The head closes the far end of a hand fuel pump's barrel and carries its ports, its inlet and outlet ball valves and the seat that shuts the line. Measured from the face where the barrel enters, the barrel (M16 x 0.75, last 4 mm plain at 15 mm, bore 12.7 mm) reaches 12 mm deep, where a 60 degree cone on the axis presses with 15 N to close a 2 mm inlet hole; two male 1/8-27 NPT fittings enter 7.5 mm from opposite sides, and each 3.5 mm ball sits under an M5 x 0.5 screw that reaches 6 mm below the face under its sealing ring, with a 2 mm stem to 9 mm, and should lift 0.6 to 0.9 mm. It sees diesel at up to 2 MPa and 100 °C, may reach 48 mm past the datum and weigh 100 g, and 10,000 are needed a year.

The 100 g limit rules out a plain drilled block, which would weigh about 160 g. I hot forge the head in CW617N brass, with the port bosses along the die's pull, and machine only the working faces.

- **Passages:** all are straight 2 mm drillings from a port, the socket or a screw hole, so no plugs are needed.
- **Shut-off seat:** the central hole belongs to the inlet alone. The outlet drilling lies 5.4 mm off the axis, so the barrel can still empty while the cone closes.
- **Ball seats:** 90 degree cones touch each ball on a 2.5 mm circle. The ball's centre lies 11.5 mm under the face that carries the sealing ring, which leaves 0.75 mm of lift. The chamber's exit is 2 mm nearer the screw, so the ball cannot cover it.
- **Threads:** the ports are threaded 8.5 mm deep for 7.5 mm of entry. The socket is tapped for 10.8 of its 12 mm, and the barrel's plain end fills the rest.

The part in FreeCAD (millimetres):

```python
"""Head. Inlet port > slanted feed > inlet ball > needle seat > barrel > off-centre drilling > outlet ball > outlet port."""

import FreeCAD as App
import Part
from FreeCAD import Vector
from math import cos, radians, sin, sqrt, tan


def plane(origin, x_dir, normal):
    """A placement at the origin, with its z along the normal."""
    x, z = Vector(*x_dir), Vector(*normal)
    return App.Placement(Vector(*origin), App.Rotation(x, z.cross(x), z, "ZXY"))


BARREL_D = 16
BARREL_CORE = 15.25
SOCKET_D, SOCKET_TAPER, BOSS_ROOT_D, BLEND, MOUTH_D = 20.4, 3.5, 19.2, 4, 17
INLET_AT, INLET_H, INLET_BOSS_D = 19, 15.5, 16.2
OUTLET_AT, OUTLET_H, OUTLET_BOSS_D = 22.5, 18, 15.2
SOCKET_ROUND, BOSS_ROUND = 3, 1.5
CHEEK_W, CHEEK_H, CHEEK_FROM, LEDGE = 20, 18, 2, 1.5  # the socket's full upper flanks, which end in a ledge under the axis
PAD_D, PAD_AT, PAD_L, PAD_FLARE = 9.4, 10.3, 4, 2  # under the inlet valve's screw
FAR_PAD_W, FAR_PAD_H, FAR_PAD_AT, FAR_PAD_L, FAR_PAD_BLEND = 11, 18, 13.5, 9, 2  # under the outlet valve's screw, as forged
STOCK, END_DRAFT = 1, 5  # on the forging
SOCKET_L, SOCKET_TAP_L = 12, 10.8
NEEDLE_MOUTH = 2.3  # a 90 degree chamfer; the sealing pin bears on the edge between it and the reamed hole
PORT_D = 10.2
PORT_CORE = 8.88
PORT_TAPER = 1 / 16
PORT_THREAD_L, PORT_L, PORT_MOUTH = 8.5, 10, 11
INLET_VALVE_AT, SPOT_D, SPOT_AT = 17.5, 8, 9.5  # SPOT_AT: from the exit to the spot face
OUTLET_DROP, OUTLET_EXIT = 4.5, 2.5  # the outlet valve lies on the far side, under the axis
CHAMBER_D, CHAMBER_TAP_L, CONE_D, BALL_D, BALL_PAST = 4.5, 8, 3.6, 3.5, 2
PASSAGE_D, OVERRUN, INLET_FEED, FEED_SLANT, OUTLET_FEED = 2, 0.5, 6.5, 30, 3
SCREW_D = 5
BALL_DEPTH = SPOT_AT + BALL_PAST
CHAMBER_L = BALL_DEPTH + BALL_D / sqrt(2) - CONE_D / 2
SOCKET_FACE = plane((0, 0, 0), (0, -1, 0), (-1, 0, 0))
INLET_FACE = plane((INLET_AT, 0, INLET_H), (1, 0, 0), (0, 0, 1))
OUTLET_FACE = plane((OUTLET_AT, 0, -OUTLET_H), (1, 0, 0), (0, 0, -1))
INLET_VALVE = plane((INLET_VALVE_AT, -SPOT_AT, 0), (1, 0, 0), (0, -1, 0))
OUTLET_VALVE = plane((OUTLET_AT, OUTLET_EXIT + SPOT_AT, -OUTLET_DROP), (1, 0, 0), (0, 1, 0))
FEED_L = (INLET_H - PORT_L) / cos(radians(FEED_SLANT)) + PASSAGE_D
FEED_FACE = plane(
    (INLET_VALVE_AT, INLET_FEED - FEED_L * sin(radians(FEED_SLANT)), FEED_L * cos(radians(FEED_SLANT))),
    (1, 0, 0),
    (0, -sin(radians(FEED_SLANT)), cos(radians(FEED_SLANT))),
)
PASSAGES = [
    (FEED_FACE, 0, 0, FEED_L + OVERRUN),
    (INLET_VALVE, 0, 0, SPOT_AT + INLET_FEED + OVERRUN),
    (SOCKET_FACE, 0, 0, INLET_VALVE_AT),
    (SOCKET_FACE, OUTLET_FEED, -OUTLET_DROP, OUTLET_AT + OVERRUN),
    (OUTLET_VALVE, 0, 0, SPOT_AT + OUTLET_EXIT + OUTLET_FEED + OVERRUN),
    (OUTLET_FACE, 0, -OUTLET_EXIT, OUTLET_H - OUTLET_DROP),
]


def turned(face, *corners):
    """A round piece about the normal of a face, from corners (diameter, z)."""
    points = [face.multVec(Vector(d / 2, 0, z)) for d, z in corners]
    section = Part.Face(Part.makePolygon(points + points[:1]))
    return section.revolve(face.Base, face.Rotation.multVec(Vector(0, 0, 1)), 360)


def drilling(face, x, y, d, depth):
    """What a 118 degree drill takes out, down from (x, y) on a face."""
    start = App.Placement(face.multVec(Vector(x, y, 0)), face.Rotation)
    return turned(start, (0, 0), (0, -depth - d / 2 / tan(radians(59))), (d, -depth), (d, 0))


def beyond(face):
    """A block that covers all that lies in front of a face."""
    block = Part.makeBox(200, 200, 100, Vector(-100, -100, 0))
    block.Placement = face
    return block


def ellipse(face, width, height):
    """An elliptical wire about the origin of a face."""
    wire = Part.Wire(Part.Ellipse(Vector(0, 0, 0), max(width, height) / 2, min(width, height) / 2).toShape())
    turn = App.Rotation(Vector(0, 0, 1), 90 if height > width else 0)
    wire.Placement = face * App.Placement(Vector(0, 0, 0), turn)
    return wire


def blended(body, boss, radius):
    """The body and a boss in one, with a fillet where they meet."""

    def on_both(edge):
        middle = Part.Vertex(edge.discretize(3)[1])
        return all(middle.distToShape(piece)[0] < 1e-3 for piece in (body, boss))

    joined = body.fuse(boss)
    return joined.makeFillet(radius, [e for e in joined.Edges if not e.Degenerated and on_both(e)])


def valve_pad(x, y, width, height, length, side):
    """A flared pad whose face stands at y on the parting and leans back toward the die on that side."""
    face = plane((x, y, 0), (1, 0, 0), (0, y, side * abs(y) * tan(radians(END_DRAFT))))
    foot = face * App.Placement(Vector(0, 0, -length), App.Rotation())
    return Part.makeLoft(
        [ellipse(face, width, height), ellipse(foot, width + 2 * PAD_FLARE, height + 2 * PAD_FLARE)], True, False
    )


def socket_blank(at):
    """The socket's forged outside, up to a port's axis, with its rim rounded."""
    root = Vector(-STOCK - SOCKET_D / 2 * tan(radians(END_DRAFT)), 0, 0)
    axis_end = Vector(at, 0, 0)
    far = Vector(at, SOCKET_D / 2 - (at + STOCK) * tan(radians(SOCKET_TAPER)), 0)
    rim = Vector(-STOCK, SOCKET_D / 2, 0)
    to_far = (far - rim).normalize()
    to_root = (root - rim).normalize()
    inward = (to_far + to_root).normalize()
    half_angle = to_far.getAngle(to_root) / 2
    start = rim + to_far * (SOCKET_ROUND / tan(half_angle))
    middle = rim + inward * (SOCKET_ROUND / sin(half_angle) - SOCKET_ROUND)
    end = rim + to_root * (SOCKET_ROUND / tan(half_angle))
    section = Part.Wire([
        Part.LineSegment(root, axis_end).toShape(),
        Part.LineSegment(axis_end, far).toShape(),
        Part.LineSegment(far, start).toShape(),
        Part.Arc(start, middle, end).toShape(),
        Part.LineSegment(end, root).toShape(),
    ])
    return Part.Face(section).revolve(Vector(0, 0, 0), Vector(1, 0, 0), 360)


def head_forging():
    """The head as forged, parted at z = 0, with stock on the faces of socket, ports and far pad."""
    length = Vector(INLET_AT - CHEEK_FROM, 0, 0)
    corners = [
        Vector(CHEEK_FROM, 0, -CHEEK_W / 2 - LEDGE),
        Vector(CHEEK_FROM, CHEEK_W, CHEEK_W / 2 - LEDGE),
        Vector(CHEEK_FROM, -CHEEK_W, CHEEK_W / 2 - LEDGE),
    ]
    flanks = Part.Face(Part.makePolygon(corners + corners[:1])).extrude(length)
    cheek_start = plane((CHEEK_FROM, 0, 0), (0, 1, 0), (1, 0, 0))
    cheeks = Part.Face(ellipse(cheek_start, CHEEK_W, CHEEK_H)).extrude(length).common(flanks)
    halves = []
    for at, high, top_d, side in ((INLET_AT, INLET_H, INLET_BOSS_D, 1), (OUTLET_AT, OUTLET_H, OUTLET_BOSS_D, -1)):
        end = high + STOCK
        parting = plane((at, 0, 0), (1, 0, 0), (0, 0, side))
        flare = (BOSS_ROOT_D - top_d) / high * end
        socket = socket_blank(at)
        boss = turned(parting, (0, -end), (BOSS_ROOT_D + flare, -end), (BOSS_ROOT_D - flare, end), (0, end))
        half = blended(socket, boss, BLEND)
        top = max((e for e in half.Edges if not e.Degenerated), key=lambda e: side * e.CenterOfMass.z)
        half = half.makeFillet(BOSS_ROUND, [top])
        if side < 0:
            far_pad = valve_pad(OUTLET_AT, FAR_PAD_AT, FAR_PAD_W, FAR_PAD_H, FAR_PAD_L, side)
            half = blended(half, far_pad, FAR_PAD_BLEND)
        cheek_end = plane((INLET_VALVE_AT, 0, 0), (0, 1, 0), (1, 0, side * tan(radians(END_DRAFT))))
        half = (
            half.fuse(valve_pad(INLET_VALVE_AT, -PAD_AT, PAD_D, PAD_D, PAD_L, side))
            .fuse(cheeks.cut(beyond(cheek_end)))
            .common(beyond(parting))
        )
        halves.append(half)
    forging = halves[0].fuse(halves[1])
    if not forging.isValid():
        forging.fix(1e-7, 1e-7, 1e-7)
    return forging


head = head_forging()
for face in (SOCKET_FACE, INLET_FACE, OUTLET_FACE, OUTLET_VALVE):
    head = head.cut(beyond(face))

# the barrel's socket, with the needle's mouth in its floor
head = head.cut(
    turned(SOCKET_FACE, (0, 0), (MOUTH_D, 0), (BARREL_D, (BARREL_D - MOUTH_D) / 2), (BARREL_D, -SOCKET_TAP_L),
           (BARREL_CORE, -SOCKET_TAP_L), (BARREL_CORE, -SOCKET_L), (NEEDLE_MOUTH, -SOCKET_L), (0, -SOCKET_L - NEEDLE_MOUTH / 2))
)

for face in (INLET_FACE, OUTLET_FACE):
    head = head.cut(
        turned(face, (0, 0), (PORT_MOUTH, 0), (PORT_D, (PORT_D - PORT_MOUTH) / 2), (PORT_D - PORT_TAPER * PORT_THREAD_L, -PORT_THREAD_L),
               (PORT_CORE - PORT_TAPER * PORT_THREAD_L, -PORT_THREAD_L), (PORT_CORE - PORT_TAPER * PORT_L, -PORT_L), (0, -PORT_L))
    )

# spot face and valve chambers
head = head.cut(turned(INLET_VALVE, (0, 0), (SPOT_D, 0), (SPOT_D, SPOT_AT), (0, SPOT_AT)))
for face in (INLET_VALVE, OUTLET_VALVE):
    head = head.cut(
        turned(face, (0, 0), (SCREW_D, 0), (SCREW_D, -CHAMBER_TAP_L), (CHAMBER_D, -CHAMBER_TAP_L),
               (CHAMBER_D, -CHAMBER_L), (CONE_D, -CHAMBER_L), (0, -CHAMBER_L - CONE_D / 2))
    )

for face, x, y, depth in PASSAGES:
    head = head.cut(drilling(face, x, y, PASSAGE_D, depth))

result = head
Part.show(result)
```
